A rubber track is driven through windows in its 10 mm thick band. The windows are 60 mm apart, 32 mm long and 24 mm wide. Guide horns stand inside the band on both sides, 34 mm apart. The driving wheel must carry the band on its rim with eight windows to a turn, and it is fixed for good on a steel hub with a 50 mm spigot. Torque is 70 N m, with peaks of 140, and in the worst case one window takes it all. The wheel runs in wet sand and salt all its life and turns at up to 100 rpm. We need 60 a year.

Eight pitches of 60 mm make a circle of 76.4 mm radius, which must lie in the middle of the band. With half the band's 10 mm below it, the rim comes out just under 143 mm in diameter, and I make it 142.

Strength decides nothing here. Peak torque gives 140 / 0.0764 = 1,830 N, and one tooth is about 22 x 20 mm at its root, so it shears at 4 MPa. Sand decides. I use wear plate of 450 HB, cut by laser, which needs no hardening afterwards. It is welded warm to the hub, so that the hard steel doesn't crack beside the weld.

The plate is 20 mm thick, which leaves 2 mm on each side in the window and 7 mm to the horns. The teeth taper from about 22 to 12 mm, so they enter easily and leave room in the window for sand to fall out. They end 2 mm beyond the band. The bore is 50.2 mm for the spigot. In plate this thick a laser can miss that by a few tenths, so it cuts the hole to 48 mm, and the bore is then turned to size with carbide.

The model, in build123d:

```python
"""Track sprocket."""

from build123d import *

SPROCKET_D = 142
SPROCKET_TEETH = 8
SPROCKET_T = 20
CUT = Mode.SUBTRACT


def outline(points, mode=Mode.ADD):
    """A polygon in the open sketch."""
    area = sum(a[0] * b[1] - a[1] * b[0] for a, b in zip(points, [*points[1:], points[0]]))
    Polygon(*(points if area > 0 else points[::-1]), align=None, mode=mode)


root = SPROCKET_D / 2
with BuildPart() as sprocket:
    with BuildSketch():
        Circle(root)
        with PolarLocations(0, SPROCKET_TEETH):
            outline([(root - 4, -13), (root + 12, -6), (root + 12, 6), (root - 4, 13)])
        Circle(50.2 / 2, mode=CUT)
    extrude(amount=SPROCKET_T)

result = sprocket.part
```
